- Gives a screw something to bite in, so that a drone's thin ASA canopy can be fixed from below to its lower shell.
- Datum: the screw's axis, with height 0 at the seam between the shells.
- Screw: 2.9 x 9.5 tapping screw from below, through a 2.2 mm sheet whose inner face is at height -14.8.
- Canopy's inner wall: 8.9 mm outward from the axis at height 0, leaning 13 degrees toward the axis as it rises, and slightly curved in plan.
- The lower shell's lap stands between axis and canopy, 4.8 to 6.8 mm out, up to height 3. It must stay free.
- Pull along the screw: allow 30 N.
- Outdoors, wet. 1,200 a year.

The screw needs a boss that stands on the lower sheet, while the canopy's wall can only be reached above the lap. So the piece is a slim boss with a pad high on one side. I mould it in ASA, which glues well to the ASA canopy.

The boss is 7 mm across at most, which leaves 1.3 mm to the lap. The pad and its web start at height 3.6, just over the lap's edge, and end at 10. The pad's face leans 13 degrees and is bowed to fit the wall. At 10 mm wide it gives about 64 mm² of glue, so 30 N means 0.5 MPa of shear. The pull also acts 7.3 mm from the glue, at the screw's axis. If the boss's foot took none of that 220 N mm, the pad's upper edge would see 220 / (9.7 x 6.6² / 6) = 3.1 MPa of tension. An acrylic adhesive holds ASA at about 7 MPa, but that is in shear. Here the thin wall gives and the edge is prised open, which glue bears less well, so the joint isn't proven yet. Before the mould is ordered, a few blocks milled from ASA should be glued to canopy sheet, soaked in water and pulled by their screws, with the foot free. They should hold 60 N, twice the pull allowed.

The pilot hole is 2.3 mm up to height -5. The screw reaches 7.3 mm into the boss, so it stays within the pilot. Above that a wider core keeps the wall even. The mould parts at the pad's underside, where the boss is widest, and needs no slide.

The model, in build123d:

```python
"""Canopy block. Glued inside the canopy's wall; the screw from the lower shell's recess bites in its boss."""

import math
from build123d import *

PILOT = 2.3
LAP = 3
POCKET_Z = -17
BLOCK_H, BLOCK_W, BLOCK_FACE, BLOCK_LEAN, BLOCK_PARTING = 10, 10, 8.9, 13, LAP + 0.6
POCKET_T = 2.2  # thickness of the lower shell's sheet under the boss
BLOCK_FOOT, BLOCK_CORE_Z = POCKET_Z + POCKET_T, -5


def turned(points, axis=Axis.Z):
    """A solid of revolution from (radius, station) points."""
    corners = [(r, 0, s) if axis == Axis.Z else (s, 0, r) for r, s in points]
    return Solid.revolve(Face(Wire.make_polygon(corners)), 360, axis)


def block_bore():
    """The screw's pilot hole, and the wider core above it."""
    return turned([(0, BLOCK_FOOT), (PILOT / 2 + 0.3, BLOCK_FOOT), (PILOT / 2, BLOCK_FOOT + 0.4), (PILOT / 2, BLOCK_CORE_Z), (1.6, BLOCK_CORE_Z), (1.85, BLOCK_H), (0, BLOCK_H)])


def section(z):
    front, draft = BLOCK_FACE - z * math.tan(math.radians(BLOCK_LEAN)), 0.02 * z
    back, y, web = BLOCK_FACE - 3.3 + draft, BLOCK_W / 2 - draft, 1.1 - draft
    with BuildSketch(Plane.XY.offset(z), mode=Mode.PRIVATE) as pad:
        with BuildLine():
            Polyline((front - 0.4, y), (back, y), (back, web), (2.4, web), (2.4, -web), (back, -web), (back, -y), (front - 0.4, -y))
            ThreePointArc((front - 0.4, -y), (front, 0), (front - 0.4, y))
        make_face()
    return pad.sketch

sections = [section(BLOCK_PARTING), section(BLOCK_H)]
with BuildPart() as block:
    add(turned([(0, BLOCK_FOOT), (3.2, BLOCK_FOOT), (3.5, BLOCK_PARTING), (3.35, BLOCK_H), (0, BLOCK_H)]))
    loft(sections, ruled=True)
    add(block_bore(), mode=Mode.SUBTRACT)

result = block.part
```
